The body of a 240 V car charger hangs outdoors in rain at -30 to 50 °C, is wired from the front and carries 210 N (6 kg plus a 150 N cable tug); 30,000 a year. Places are x/y/z in mm from the body's middle at the wall: bracket studs ±40/70/8 and an M4 lock screw from below at 0/-136.5/17; lid at z 82 on a cord seal and M4 screws at ±38/150.5, ±110.5/65, ±110.5/-75 and ±55/-150.5; cover, 249 x 361, on 16 mm tongues at ±30/±166, with 16.5 mm cable looped behind its edge. At z 22 lie the circuit board on screws at ±23/-22, -33/62, 68/64 and ±62/106, and ring sensors at -42/-72 and 52/-68 on screws 42 apart; glands need 25.4 and 27.2 holes below at x 55 and -55, z 32, a vent 6.4 at x 0, z 48, and a saddle clamps the cable at 55/-112/32.

The body must hang on a wall, keep rain off live parts and still open fully to the front. I mould it in one piece in flame-retardant polycarbonate: a tub of 196 x 276 mm with 3 mm walls, and a flange that fills the cover's outline. At the top the flange stands about 39 mm past the tub, which leaves room for the cable loops.

The rim has a groove 6.6 mm wide and 3.5 mm deep for the cord. The lid's screw bosses stand outside it, and the threaded inserts for lid, studs, lock screw and cover all sit in blind holes, so no screw opens a way into the tub. The tug comes in at x 55, outside the stud at x 40, so that stud carries nearly the whole load: 60 / 2 + 150 x (55 + 40) / 80 = 208 N, or on average 208 / (5.6 x 8) = 4.6 MPa on the plastic round its insert, where polycarbonate yields at about 60 MPa.

The board stands 11 mm above the floor, because the stud bosses below it rise 8 mm. A 15 mm cradle under the saddle grips the 16.5 mm cable, to stop a tug there.

The model, in FreeCAD:

```python
"""Housing."""

import math

import FreeCAD as App
import Part
from FreeCAD import Vector

WIDTH = 249
HEIGHT = 361
SIDE_R = 1400
END_R = 560
CORNER_R = 68
WALL, RIB, DRAFT, PLAY = 3, 1.8, 1.5, 0.3
TUB_W, TUB_H, TUB_TOP_R, TUB_LOW_R = 196, 276, 60, 20
BACK_Z = 8
FLANGE_Z = 70
RIM_Z = 82
SHELF_Z = 22
FLOOR_Z = BACK_Z + WALL
GROOVE_W = 6.6
GROOVE_H = 3.5
INSERT_HOLE, INSERT_L, INSERT_HEAD = 5.6, 8, (7.1, 0.8)  # headed M4 heat-set insert, whose 6.3 knurl melts 0.35 into the wall
BOSS_D, SMALL_PILOT, LARGE_PILOT = 12, 2.5, 3
LID_SCREWS = [(s * x, y) for x, y in ((38, 150.5), (110.5, 65), (110.5, -75), (55, -150.5)) for s in (-1, 1)]
TONGUE_PITCH = 60
TONGUE_Y = 166
TONGUE_W = 16
TONGUE_T = 1.9
CATCH_Z, CATCH_W, CATCH_H, COVER_SCREW_Z = 63, 8, 3.5, 65  # the upper two hang on hooks, the lower two are screwed from below
ENTRY_X = 55
ENTRY_Z = 32
VENT_Z = 48
VENT_D = 6.4
CABLE_D = 16.5
GLAND_HOLE = 25.4
FITTING_HOLE = 27.2
SADDLE_Y = -112
SADDLE_W = 12
SADDLE_PITCH = 32
SADDLE_RISE = 1
GRIP_R = CABLE_D / 2 - 0.75
STUDS = [(-40, 70), (40, 70)]
LOCK_Z = 17
TAB_Z = 26
MAIN_SIZE, MAIN_Y = (152, 146), 40
MAIN_HOLES = [(-23, -62), (23, -62), (-33, 22), (68, 24), (-62, 66), (62, 66)]
SENSORS = [(-42, -72), (52, -68)]
SENSOR_PITCH = 42
UP, DOWN, INWARD = Vector(0, 0, 1), Vector(0, 0, -1), Vector(0, 1, 0)
TAB_Y = (RIM_Z - TAB_Z) * math.tan(math.radians(DRAFT)) - TUB_H / 2
LOCK = (Vector(0, TAB_Y, LOCK_Z), INWARD)
COVER_LOCKS = [(Vector(s * TONGUE_PITCH / 2, TONGUE_T / 2 + 0.1 - TONGUE_Y, COVER_SCREW_Z), INWARD) for s in (-1, 1)]


def shifted(places, y):
    return [(u, v + y) for u, v in places]


def pair(x, y, pitch):
    return [(x - pitch / 2, y), (x + pitch / 2, y)]


def entry(x, z):
    """A place on the housing's drafted bottom wall."""
    return Vector(x, -TUB_H / 2 + (RIM_Z - z) * math.tan(math.radians(DRAFT)), z)


ENTRIES = [(entry(x, z), d) for x, z, d in ((ENTRY_X, ENTRY_Z, GLAND_HOLE), (-ENTRY_X, ENTRY_Z, FITTING_HOLE), (0, VENT_Z, VENT_D))]
INSERTS = [(Vector(x, y, RIM_Z), DOWN) for x, y in LID_SCREWS] + [(Vector(x, y, BACK_Z), UP) for x, y in STUDS] + [LOCK] + COVER_LOCKS


def posts(places, d, tip, root, draft=1.0):
    """Bosses or holes along z, d across at the tip and widening toward the root."""
    length, way = abs(root - tip), Vector(0, 0, root - tip)
    root_r = d / 2 + length * math.tan(math.radians(draft))
    return [Part.makeCone(d / 2, root_r, length, Vector(x, y, tip), way) for x, y in places]


def pilots(places, d, mouth, floor):
    """Drafted holes for thread-forming screws, d across at the mouth."""
    return posts(places, d - 2 * abs(floor - mouth) * math.tan(math.radians(0.6)), floor, mouth, 0.6)


def rectangle(x, y, z, w, h, top_r=0, low_r=0):
    """A rectangle centred on x, y, with its corners rounded if radii are given."""
    if not top_r:
        corners = [(1, 1), (-1, 1), (-1, -1), (1, -1), (1, 1)]
        return Part.makePolygon([Vector(x + i * w / 2, y + j * h / 2, z) for i, j in corners])
    arcs = []
    for i, j, r, start in ((1, 1, top_r, 0), (-1, 1, top_r, 90), (-1, -1, low_r, 180), (1, -1, low_r, 270)):
        centre = Vector(x + i * (w / 2 - r), y + j * (h / 2 - r), z)
        arcs.append(Part.makeCircle(r, centre, UP, start, start + 90))
    edges = []
    for arc, following in zip(arcs, arcs[1:] + arcs[:1]):
        edges += [arc, Part.makeLine(arc.Vertexes[-1].Point, following.Vertexes[0].Point)]
    return Part.Wire(edges)


def block(x, y, w, h, z, end, draft, r=0):
    """A drafted block, w by h at z and narrowing toward end."""
    inset = abs(end - z) * math.tan(math.radians(draft))
    end_r = r - inset if r else 0
    return Part.makeLoft([rectangle(x, y, z, w, h, r, r),
                          rectangle(x, y, end, w - 2 * inset, h - 2 * inset, end_r, end_r)], True, True)


def face_outline(z, inset=0):
    side, end = WIDTH / 2 - SIDE_R, HEIGHT / 2 - END_R
    # Centre of the corner arc that touches both the side's and the end's arc
    side_gap, end_gap, span = SIDE_R - CORNER_R, END_R - CORNER_R, math.hypot(side, end)
    along = (side_gap ** 2 - end_gap ** 2 + span ** 2) / (2 * span)
    across = math.sqrt(side_gap ** 2 - along ** 2)
    x = side - (side * along + end * across) / span
    y = (end * along - side * across) / span
    a = math.degrees(math.atan2(y, x - side))
    b = math.degrees(math.atan2(y - end, x))
    arcs = [
        (side, 0, SIDE_R, -a, a),
        (x, y, CORNER_R, a, b),
        (0, end, END_R, b, 180 - b),
        (-x, y, CORNER_R, 180 - b, 180 - a),
        (-side, 0, SIDE_R, 180 - a, 180 + a),
        (-x, -y, CORNER_R, 180 + a, 180 + b),
        (0, -end, END_R, 180 + b, 360 - b),
        (x, -y, CORNER_R, 360 - b, 360 - a),
    ]
    return Part.Wire([Part.makeCircle(r - inset, Vector(u, v, z), UP, start, stop) for u, v, r, start, stop in arcs])


def tub_outline(z, grow=0):
    return rectangle(0, 0, z, TUB_W + 2 * grow, TUB_H + 2 * grow, TUB_TOP_R + grow, TUB_LOW_R + grow)


def tub_block(z, end, grow=0):
    """The tub's outline at z, drafted inward toward end."""
    inset = abs(end - z) * math.tan(math.radians(DRAFT))
    return Part.makeLoft([tub_outline(z, grow), tub_outline(end, grow - inset)], True, True)


def round_end(solid, z, r):
    """Fillet the edges that lie at height z."""
    return solid.makeFillet(r, [e for e in solid.Edges if abs(e.CenterOfMass.z - z) < 0.01])


def hook_slots():
    """The flange's slots over the hooks, with room to lift the tongues off them."""
    return [block(x, y, TONGUE_W + 1.4, 8.4, FLANGE_Z + WALL, CATCH_Z + CATCH_H, 4)
            for x, y in pair(0, TONGUE_Y + 2, TONGUE_PITCH)]


def insert_seat(place, way):
    """The stepped hole for an insert."""
    hole = Part.makeCylinder(INSERT_HOLE / 2, INSERT_L + 1, place, way)
    return hole.fuse(Part.makeCylinder(INSERT_HEAD[0] / 2 + 0.1, INSERT_HEAD[1], place, way))


shelf = shifted(MAIN_HOLES, MAIN_Y) + [p for x, y in SENSORS for p in pair(x, y, SENSOR_PITCH)]
saddle, saddle_z = pair(ENTRY_X, SADDLE_Y, SADDLE_PITCH), ENTRY_Z + SADDLE_RISE

# Flange, and the seal's rim cored from behind
flange_inset = WALL + 2 * PLAY
flange = Part.makeLoft([face_outline(FLANGE_Z, flange_inset),
                        face_outline(FLANGE_Z + WALL, flange_inset + WALL * math.tan(math.radians(DRAFT)))], True, True)
housing = flange.fuse(tub_block(FLANGE_Z, RIM_Z, GROOVE_W + 2.5)).removeSplitter()
housing = housing.cut(tub_block(FLANGE_Z, RIM_Z - GROOVE_H - 2.5, GROOVE_W))
housing = housing.multiFuse(posts(LID_SCREWS, BOSS_D, RIM_Z, FLANGE_Z + WALL)).removeSplitter()

# Tub
tub = round_end(tub_block(RIM_Z, BACK_Z), BACK_Z, 1.5 * WALL)
cavity = round_end(tub_block(RIM_Z, FLOOR_Z, -WALL), FLOOR_Z, WALL / 2)
housing = housing.fuse(tub).removeSplitter().cut(cavity)
groove = Part.Face(tub_outline(RIM_Z, GROOVE_W)).extrude(Vector(0, 0, -GROOVE_H))
groove = groove.cut(Part.Face(tub_outline(RIM_Z)).extrude(Vector(0, 0, -GROOVE_H)))
housing = housing.cut(groove).removeSplitter()

# Floor ribs, the wall that carries the board's edge, and the cable's cradle
added = [Part.makeBox(RIB, TUB_H - 70, WALL, Vector(x - RIB / 2, 35 - TUB_H / 2, FLOOR_Z)) for x in (-40, 40)]
added += [Part.makeBox(TUB_W - 2 * WALL, RIB, WALL, Vector(WALL - TUB_W / 2, y - RIB / 2, FLOOR_Z)) for y in (20, 70)]
added.append(block(0, MAIN_Y - MAIN_SIZE[1] / 2 + 1, TUB_W - 2 * WALL, 2, FLOOR_Z, SHELF_Z, 0.6))
cradle = block(ENTRY_X, SADDLE_Y, SADDLE_PITCH, WALL, FLOOR_Z, ENTRY_Z - 1, 0.6)
added.append(cradle.cut(Part.makeCylinder(GRIP_R, SADDLE_W, Vector(ENTRY_X, SADDLE_Y - SADDLE_W / 2, ENTRY_Z), INWARD)))

# Bosses
added += posts(shelf, 6.2, SHELF_Z, FLOOR_Z) + posts(saddle, 7.5, saddle_z, FLOOR_Z) + posts(STUDS, BOSS_D, BACK_Z + 11, FLOOR_Z)
added.append(block(0, TAB_Y + 7, BOSS_D, 9, FLOOR_Z, LOCK_Z + BOSS_D / 2, 1, 1))

# Behind the flange: two hooks and two screw bosses for the cover's tongues
added += [block(x, y, CATCH_W, 7, FLANGE_Z, CATCH_Z, 1, 1) for x, y in pair(0, TONGUE_Y - 2, TONGUE_PITCH)]
added += [block(x, y, BOSS_D, 11, FLANGE_Z, COVER_SCREW_Z - BOSS_D / 2, 1, 1) for x, y in pair(0, 7 - TONGUE_Y, TONGUE_PITCH)]
housing = housing.multiFuse(added).removeSplitter()
slots = hook_slots()
slots += [block(x, y, TONGUE_W + 1, TONGUE_T + 0.9, FLANGE_Z, FLANGE_Z + WALL, -10) for x, y in pair(0, -TONGUE_Y, TONGUE_PITCH)]
housing = housing.cut(slots)

# Holes
holes = pilots(shelf, SMALL_PILOT, SHELF_Z, FLOOR_Z) + pilots(saddle, LARGE_PILOT, saddle_z, FLOOR_Z)
holes += [insert_seat(place, way) for place, way in INSERTS]
holes += [Part.makeCylinder(d / 2, 3 * WALL, place - Vector(0, 1.5 * WALL, 0), INWARD) for place, d in ENTRIES]
housing = housing.cut(holes).removeSplitter()

result = housing
Part.show(result)
```
